- Carries one end of a folding leg's hinge, and the servo and crank that move the leg.
- Datum: hinge axis at (0, 0), x outboard, y up; z = 0 on the face toward the leg.
- Hinge pin: 8 mm, with an M3 thread in its end; about 3,400 N in a hard landing on one end of the skid.
- Crank axis at (30, 31), in a 10 x 12 x 6 mm bush; about 1,040 N.
- Servo on the leg's side, on spacers, with M3 screws at (-1.75, 31) and (41.25, 31).
- A 4 mm dowel at (18.6, 24.1) stops the crank, on the far side from the leg; 170 N.
- A roof lies on top at y = 39, with M3 screws down at x = -10.5, 6 and 18, 3 mm from the datum face.
- The raised leg's upper face passes 14.5 mm from the hinge axis and rises outboard at 8°.
- 40 a year are needed.

Hinge, crank and stop must keep their places to each other, so one plate carries all three. It is milled from 6061-T6, 6 mm thick to hold the crank's bush over its full length.

The hinge pin sits in a blind 8 mm seat, 4.5 mm deep. A 3.4 mm hole behind it lets a screw draw the pin home. Between the chamfers of seat and pin, the landing load gives 3,400 N / (8 x 3.7 mm) = 115 MPa. Round the hinge the plate is an 18 mm wide lug.

Outboard, the lower edge also rises at 8°, which leaves 1.7 mm to the raised leg. The dowel hole is reamed to 3.98 mm, as only its press fit holds the dowel. It keeps about 3 mm of metal to that edge. Above the bush 2 mm remain. The servo's threads go right through, and the roof's three are tapped 6 mm deep into the top edge.

The model, in FreeCAD:

```python
"""Crank plate."""

import math
import FreeCAD as App
import Part
from FreeCAD import Vector

CLAMP_H = 18  # from the axis of the tube overhead to the deck that the roof hangs on
PLATE_T = 3
M3_CLEAR = 3.4
LEAD_IN = 0.5  # chamfer at the mouth of a socket
ARM_Z = 447
PLATE_LOW = ARM_Z - CLAMP_H - PLATE_T
HINGE_Z = 382
LEG_ANGLE = 28
CASE_TOP = PLATE_LOW - HINGE_Z
ROOF_T = 5
ROOF_Y = CASE_TOP - ROOF_T
LUG_R = 9
LUG_T = 6
LUG_SEAT = 4.5
PIN_D = 8
LUG_BACK = [(-14, ROOF_Y), (-14, 28), (-LUG_R, 12), (-LUG_R, 0)]
CRANK_PLATE, CRANK_PLATE_SCREWS = LUG_BACK + [(LUG_R, 0), (LUG_R, 17.6), (46, 22.8), (46, ROOF_Y)], (-10.5, 6, 18)  # carries hinge, crank and servo
CRANK_AT = (30, 31)
CRANK_W = 11
OVER_CENTRE = 3
CRANK_BUSH = (10, 12, LUG_T)
STOP_ALONG = 11
STOP_D = 4
STOP_SEAT = STOP_D - 0.02  # reamed under size: nothing but its press fit holds the stop dowel
SERVO_MIDDLE = -10.25
SERVO_PITCH = 43
SERVO_EARS = [(SERVO_MIDDLE + side * SERVO_PITCH / 2, 0) for side in (-1, 1)]
HOLDER_PIN = (1, -21)


def turn(point, angle):
    c, s = math.cos(math.radians(angle)), math.sin(math.radians(angle))
    return (point[0] * c - point[1] * s, point[0] * s + point[1] * c)


def bearing_to(a, b):
    return math.degrees(math.atan2(b[1] - a[1], b[0] - a[0]))


def along(start, angle, x, y=0):
    step = turn((x, y), angle)
    return (start[0] + step[0], start[1] + step[1])


LEG_PIN_AT = turn(HOLDER_PIN, LEG_ANGLE)
CRANK_ANGLE = bearing_to(CRANK_AT, LEG_PIN_AT) - OVER_CENTRE
STOP_AT = along(CRANK_AT, CRANK_ANGLE, STOP_ALONG, -(CRANK_W + STOP_D) / 2)


def section(profile):
    """Half section of a turned piece, from (radius, z) points."""
    points = [Vector(r, 0, z) for r, z in profile]
    return Part.Face(Part.makePolygon(points + points[:1]))


def turned(profile):
    return section(profile).revolve(Vector(0, 0, 0), Vector(0, 0, 1), 360)


def tapped(size, depth):
    """A blind tapped hole with its pilot drilled deeper, from z = 0 downward."""
    core = {2: 1.6, 2.5: 2.05, 3: 2.5, 4: 3.3}[size] / 2
    return turned([(0, 0), (0, -depth - 0.5 * size - 0.6 * core), (core, -depth - 0.5 * size), (core, -depth), (size / 2, -depth), (size / 2, 0)])


def socket(d, depth, lead=LEAD_IN):
    """A flat-bottomed bore with a lead-in, from z = 0 downward."""
    return turned([(0, 0), (0, -depth), (d / 2, -depth), (d / 2, -lead), (d / 2 + lead, 0)])


def through_hole(r, x=0, y=0):
    return Part.makeCylinder(r, LUG_T + 2, Vector(x, y, -1))


SERVO_SCREWS = [(CRANK_AT[0] + x, CRANK_AT[1] + y) for x, y in SERVO_EARS]
EDGE_THREAD = 6


def hinge_plate(edge, screws, seat):
    """Hangs from the roof by its upper edge; the hinge pin ends in a seat on its inner face."""
    points = [Vector(x, y, 0) for x, y in edge]
    n = len(LUG_BACK)
    outline = Part.makePolygon(points[n:] + points[:n])
    lug = Part.Arc(Vector(-LUG_R, 0, 0), Vector(0, -LUG_R, 0), Vector(LUG_R, 0, 0)).toShape()
    plate = Part.Face(Part.Wire(outline.Edges + [lug])).extrude(Vector(0, 0, LUG_T))

    # the inside corners, where the lug widens into the plate
    inside = [Vector(x, y, LUG_T / 2) for x, y in (edge[n - 2], edge[n + 1])]
    plate = plate.makeFillet(3.5, [e for e in plate.Edges if any(e.CenterOfMass.isEqual(p, 1e-4) for p in inside)])

    plate = plate.cut(socket(PIN_D, LUG_SEAT, 0.3).transformed(seat.toMatrix()))
    plate = plate.cut(through_hole(M3_CLEAR / 2))
    thread = tapped(3, EDGE_THREAD).rotated(Vector(0, 0, 0), Vector(1, 0, 0), -90)
    for x in screws:
        plate = plate.cut(thread.translated(Vector(x, ROOF_Y, LUG_T / 2)))
    return plate


plate = hinge_plate(CRANK_PLATE, CRANK_PLATE_SCREWS, App.Placement(Vector(0, 0, 0), App.Rotation(Vector(1, 0, 0), 180)))
plate = plate.cut(socket(CRANK_BUSH[1], LUG_T, 0.3).translated(Vector(*CRANK_AT, LUG_T)))
plate = plate.cut(through_hole(STOP_SEAT / 2, *STOP_AT))
for x, y in SERVO_SCREWS:
    plate = plate.cut(through_hole(1.5, x, y))  # M3

result = plate
Part.show(result)
```
